In a drone's frame, 120 of these a year close the ends between two rails 222 mm apart inside, 39 mm outward of a parallel inner wall. With z = 0 on the arms' axes, two 40 mm spars pass through at x = ±81.4, 30 degrees from square, and lift with 1,040 N each on a seat screwed to the outer face, with four M3 threads on 42 x 39 mm centred at x = ±84 and a body that reaches x = ±111. The part also carries a battery socket, 33 x 17 mm with M3 inserts 42 mm apart, upright between the walls at z = -44, and meets rail screws 8.2 mm inward of its own middle, at z = 19 and -33, holes in the inner wall at x = ±25 and ±80, z = -35.3, and a leg's gusset tab with an M3 nut at x = ±94.9, z = -52.2.

The wall has to hold two spars, tie itself to its neighbour and carry a socket. One folded sheet of 1 mm 5052 does all three, cut by laser without a die.

Each spar crosses at 30 degrees, so its opening is drawn out to 48.5 x 41 mm. That leaves only about 3 mm of web beside the bend, and the seat bridges this strip. The seat also reaches over the start of the bend, so the side tabs fold inward, away from it.

From the bottom edge a shelf, 176 mm wide, runs to the inner wall and ends in an upturned lip with four clinch nuts. The two walls and the shelf then act as one channel, and the battery socket hangs in the shelf's middle.

Beside the shelf a lug on each side goes down to take the gusset's screw. Short relief slots part lug and shelf, so that one stays flat while the other bends.

Two 46 mm holes and two slots in the shelf save weight.

The part in FreeCAD (millimetres):

```python
"""Outer wall."""

import math
import FreeCAD as App
import Part
from FreeCAD import Vector

BEARINGS = (0, 60, 120, 180, 240, 300)
CLEAR = {3: 3.4, 4: 4.5, 6: 6.2, 10: 10.2, 16: 16.2}  # clearance holes
CLOSE = 3.1  # hole for an M3 screw that locates
SPAR_D = 40
THIN = 1
BEND_R = 1.2
FLANGE = 7
BEND = BEND_R + THIN  # from the start of a bend to the flange's outer face
FRAME_X, FRAME_TOP, FRAME_BOTTOM = 111, 30, -44  # the rails' inner faces, and the walls' top and bottom
WALL_Y = (102, 141)  # the middle of the inner and of the outer wall
TAB_L, TAB_H, TAB_SCREW, LIP_SCREW_X = 12, 66, 6.5, (-80, -25, 25, 80)  # a screw stands TAB_SCREW from its bend
TAB_SCREW_Z = (19, -33)  # driven from outside the rails, into clinch nuts in the tabs
SHELF_L, LIP_X = WALL_Y[1] - WALL_Y[0] - THIN - BEND_R - BEND, 88
LEG_W = 18
GUSSET_TAB_H = 12
LUG_RELIEF = 2
GUSSET_TAB_Z = FRAME_BOTTOM - BEND - GUSSET_TAB_H / 2
SKEW = 90 - BEARINGS[1]  # a stub spar meets the walls so far from square
SEAT_T = 8
SKEW_SEAT_SCREWS = (42, 39)
SPAR_HOLE, HOLE_STRETCH = SPAR_D + 1, 7.5
OUTER_WINDOWS = (54, 0, 2, 1, 46)
SHELF_WINDOWS = (114, 0, 2, 1, 50, 24)
PACK_PLUG_W = 33
PACK_PLUG_T = 17
PACK_SOCKET_EARS = 42
CLINCH = {3: (4.2, 6.3, 1.5), 4: (5.4, 7.9, 2)}  # clinch nuts: hole, body, height
CLAMP_X = 76
GUSSET_TAB_X = CLAMP_X + LEG_W / 2 + BEND + BEND_R  # where the tab leaves its bend
GUSSET_SCREWS = tuple((side * (GUSSET_TAB_X + TAB_SCREW), GUSSET_TAB_Z) for side in (1, -1))


def grid(x_step, y_step, columns, rows):
    """The points of a grid that is centred on the origin."""
    return [Vector((i - (columns - 1) / 2) * x_step, (j - (rows - 1) / 2) * y_step, 0) for i in range(columns) for j in range(rows)]


def hole(at, d):
    """A round cutter through a sheet."""
    return Part.makeCylinder(d / 2, THIN, at)


def stadium(stretch, d):
    """A circle that is drawn out along X."""
    x, r = stretch / 2, d / 2
    outline = Part.Wire([
        Part.LineSegment(Vector(-x, -r, 0), Vector(x, -r, 0)).toShape(),
        Part.Arc(Vector(x, -r, 0), Vector(x + r, 0, 0), Vector(x, r, 0)).toShape(),
        Part.LineSegment(Vector(x, r, 0), Vector(-x, r, 0)).toShape(),
        Part.Arc(Vector(-x, r, 0), Vector(-x - r, 0, 0), Vector(-x, -r, 0)).toShape(),
    ])
    return Part.Face(outline).extrude(Vector(0, 0, THIN))


def round_corners(sheet, r, y=None):
    """Rounds a sheet's corners, or only those at y."""
    corners = [e for e in sheet.Edges if abs(e.CenterOfMass.z - THIN / 2) < 1e-6 and (y is None or abs(e.CenterOfMass.y - y) < 1e-6)]
    return sheet.makeFillet(r, corners)


def leaf(width, length, holes=(), d=CLOSE):
    """A flange beyond its bend: x along the bend, y away from it."""
    flat = round_corners(Part.makeBox(width, length, THIN, Vector(-width / 2, 0, 0)), 2, length)
    if holes:
        flat = flat.cut([hole(Vector(x, y, 0), d) for x, y in holes])
    return flat


def fold(x, y, outward, way, width, flat, *further):
    """A flange on the edge whose middle is x, y and which faces that bearing, folded up (way 1) or down, with the flanges that it carries."""
    return App.Placement(Vector(x, y, 0), App.Rotation(Vector(0, 0, 1), outward - 90)), way, width, flat, further


def folded(web, folds):
    """A sheet on z = 0 with its flanges, each bent square."""
    pieces = []
    for edge, way, width, flat, further in folds:
        centre = Vector(0, 0, THIN / 2 + way * (BEND_R + THIN / 2))
        section = Part.Face(Part.makePolygon([
            Vector(-width / 2, 0, 0),
            Vector(width / 2, 0, 0),
            Vector(width / 2, 0, THIN),
            Vector(-width / 2, 0, THIN),
            Vector(-width / 2, 0, 0),
        ]))
        bend = section.revolve(centre, Vector(way, 0, 0), 90)
        flange = folded(flat, further).rotated(centre, Vector(1, 0, 0), way * 90)
        pieces += [piece.transformed(edge.toMatrix()) for piece in (bend, flange)]
    return web.multiFuse(pieces).removeSplitter() if pieces else web


def spar_x(y):
    """Where a stub spar's axis passes y."""
    return y * math.tan(math.radians(SKEW))


def seat_x(wall_y):
    return spar_x(wall_y + (THIN + SEAT_T) / 2)


def wall_web(wall_y, bottom, passage, lightening):
    """A cross wall between its bends: y is up from the arms' axes, and its +Z side faces outward."""
    web = Part.makeBox(2 * (FRAME_X - BEND), FRAME_TOP - BEND - bottom, THIN, Vector(-(FRAME_X - BEND), bottom, 0))
    cutters = [passage.translated(at) for at in grid(2 * spar_x(wall_y), 0, 2, 1)]
    for seat in grid(2 * seat_x(wall_y), 0, 2, 1):
        cutters += [hole(seat + at, CLOSE) for at in grid(*SKEW_SEAT_SCREWS, 2, 2)]
    middle = Vector(0, (FRAME_TOP + FRAME_BOTTOM) / 2, 0)
    cutters += [hole(middle + at, lightening[4]) for at in grid(*lightening[:4])]
    return web.cut(cutters)


def wall_folds(way):
    """The two tabs that are screwed to the rails, and the top flange."""
    middle = (FRAME_TOP + FRAME_BOTTOM) / 2
    tabs = {side: leaf(TAB_H, TAB_L, [(side * (middle - z), TAB_SCREW) for z in TAB_SCREW_Z], CLINCH[3][0]) for side in (1, -1)}
    top_w = 2 * (FRAME_X - 2 * BEND)
    return [
        *(fold(side * (FRAME_X - BEND), middle, 90 - 90 * side, way, TAB_H, tab) for side, tab in tabs.items()),
        fold(0, FRAME_TOP - BEND, 90, 1, top_w, leaf(top_w, FLANGE)),
    ]


def outer_wall():
    """Its shelf carries a battery socket, and ends in a lip that is screwed to the inner wall. A lug on either side of the shelf takes a leg's gusset."""
    root, tip = FRAME_BOTTOM + BEND, GUSSET_TAB_Z - GUSSET_TAB_H / 2
    lug = Part.Face(Part.makePolygon([
        Vector(LIP_X + LUG_RELIEF, root, 0),
        Vector(LIP_X + LUG_RELIEF, tip, 0),
        Vector(GUSSET_TAB_X + TAB_L, tip, 0),
        Vector(FRAME_X - BEND, root, 0),
        Vector(LIP_X + LUG_RELIEF, root, 0),
    ])).extrude(Vector(0, 0, THIN))
    lug = round_corners(lug, 2, tip)
    lugs = [lug, lug.mirror(Vector(0, 0, 0), Vector(1, 0, 0))]

    web = wall_web(WALL_Y[1], root, stadium(HOLE_STRETCH, SPAR_HOLE), OUTER_WINDOWS)
    relief = stadium(THIN, LUG_RELIEF).rotated(Vector(0, 0, 0), Vector(0, 0, 1), 90)
    web = web.cut([relief.translated(Vector(0, root, 0) + at) for at in grid(2 * LIP_X + LUG_RELIEF, 0, 2, 1)])
    web = web.multiFuse(lugs).removeSplitter()
    web = web.cut([hole(Vector(x, y, 0), CLEAR[3]) for x, y in GUSSET_SCREWS])

    shelf = Part.makeBox(2 * LIP_X, SHELF_L, THIN, Vector(-LIP_X, 0, 0))
    middle = Vector(0, SHELF_L / 2, 0)
    plug_w, plug_t = PACK_PLUG_W + 0.6, PACK_PLUG_T + 0.6
    socket = round_corners(Part.makeBox(plug_w, plug_t, THIN, middle - Vector(plug_w / 2, plug_t / 2, 0)), 1)
    ears = [hole(middle + at, CLEAR[3]) for at in grid(PACK_SOCKET_EARS, 0, 2, 1)]
    window_l, window_w = SHELF_WINDOWS[4:]
    window = stadium(window_l - window_w, window_w)
    windows = [window.translated(middle + at) for at in grid(*SHELF_WINDOWS[:4])]
    shelf = shelf.cut([socket, *ears, *windows])

    lip = leaf(2 * LIP_X, TAB_L, [(x, TAB_SCREW) for x in LIP_SCREW_X], CLINCH[3][0])
    return web, [*wall_folds(-1), fold(0, root, 270, -1, 2 * LIP_X, shelf, fold(0, SHELF_L, 90, -1, 2 * LIP_X, lip))]


result = folded(*outer_wall())
Part.show(result)
```
